An encoder has to stand on a motor's rear shield that may reach about 130 °C, though the encoder itself is good for only 115 °C. The part between them keeps heat and bearing grease away and sets the encoder's height. Datum: the shield's bosses; angles from the cable side.

- Shield: a recess 48 mm across centres the part.
- Bearing retainer: a plate up to 1.3 mm high, 33 across, with three ears out to radius 21.9. On them are screw heads 5 across, up to 3.4 high, at radius 18.8 and 0, 120 and 240°.
- Shaft: 12 thick up to 2.8, then 8, with a circlip that reaches out to radius 9.2 and up to 1.3. It turns at 3000 r/min.
- Encoder: 15.5 high, under a roof at 20.3. Its hub, 14 across, begins 0.4 above its foot. Two M2.5 screws at radius 20, at 90 and 270°, pass through into the shield.
- The encoder must not creep out of place in the heat.
- 30,000 a year.

Aluminium would carry the heat straight up, and a thermoplastic could creep under the screws at 130 °C. Phenolic does neither, so I press it in a shut mould.

The shape is an upside-down cup, 47.8 mm across at the top. Its wall tapers toward the foot, which stands about 0.16 mm clear of the recess all round. It touches the shield only with a narrow rim and two feet. Between them lies air under a 2 mm deck, which is also the lid against grease. The feet stand right under the encoder's screws, so the clamping force goes straight down and doesn't bend the deck.

The height is 4 mm. That lifts the encoder above the 3.4 mm screw heads, which rise through 5.8 mm holes, and leaves 0.8 mm under the roof. The middle hole is 13 mm, half a millimetre clear of the turning shaft. All walls and holes are tapered for the mould.

The model, in build123d:

```python
"""Encoder seat. A cup that keeps the shield's heat and the bearing's grease from the encoder."""

import math
from build123d import *

DRAFT = 1
SMALL_HOLE_D = 2.8
SEAT_PILOT_D = 48
BOSS_D = 6.5
RETAINER_R = 18.8
RETAINER_ANGLES = (0, 120, 240)
SEAT_H = 4
SEAT_DECK_T = 2
SEAT_INNER_D = 44.4
SEAT_HOLE_D = 13
SEAT_HEAD_HOLE_D = 5.8
SEAT_SCREW_R = 20
SEAT_SCREW_ANGLES = (90, 270)
UP = (Align.CENTER, Align.CENTER, Align.MIN)


def turned(point, angle):
    c, s = math.cos(math.radians(angle)), math.sin(math.radians(angle))
    return (point[0] * c - point[1] * s, point[0] * s + point[1] * c)


def polar(radius, angle):
    return turned((radius, 0), angle)


def lean(height, angle=DRAFT):
    return height * math.tan(math.radians(angle))


RETAINER_SCREWS = [polar(RETAINER_R, a) for a in RETAINER_ANGLES]
SEAT_SCREWS = [polar(SEAT_SCREW_R, a) for a in SEAT_SCREW_ANGLES]


def shape(corners, plane=Plane.XY):
    """A sketch through the corners; a third number rounds that corner."""
    ring = list(zip(corners, [*corners[1:], corners[0]]))
    if sum(a[0] * b[1] - b[0] * a[1] for a, b in ring) < 0:
        corners = corners[::-1]
    with BuildSketch(plane) as sketch:
        Polygon(*[corner[:2] for corner in corners], align=None)
        for x, y, radius in (corner for corner in corners if len(corner) == 3):
            fillet(sketch.vertices().sort_by_distance((x, y, 0))[0], radius)
    return sketch.sketch


def section(corners):
    """Half a round piece's section, from (radius, z) corners."""
    return shape(corners, Plane.XZ)


outer, inner, centre, deck = SEAT_PILOT_D / 2 - 0.1, SEAT_INNER_D / 2, SEAT_HOLE_D / 2, SEAT_H - SEAT_DECK_T
with BuildPart() as seat:
    revolve(section([(centre, SEAT_H), (outer, SEAT_H), (outer - lean(SEAT_H), 0.3), (outer - 0.3, 0), (inner + lean(deck), 0), (inner, deck), (centre + lean(SEAT_DECK_T), deck)]), Axis.Z)
    # feet under the encoder's screws
    with BuildSketch(Plane.XY.offset(deck)), Locations(*SEAT_SCREWS):
        Circle(BOSS_D / 2)
    extrude(amount=-deck, taper=DRAFT)
    with Locations(*SEAT_SCREWS):
        Cone(SMALL_HOLE_D / 2 + lean(SEAT_H), SMALL_HOLE_D / 2, SEAT_H, align=UP, mode=Mode.SUBTRACT)
    with Locations(*RETAINER_SCREWS):
        Cone(SEAT_HEAD_HOLE_D / 2 + lean(SEAT_H), SEAT_HEAD_HOLE_D / 2, SEAT_H, align=UP, mode=Mode.SUBTRACT)

result = seat.part
```
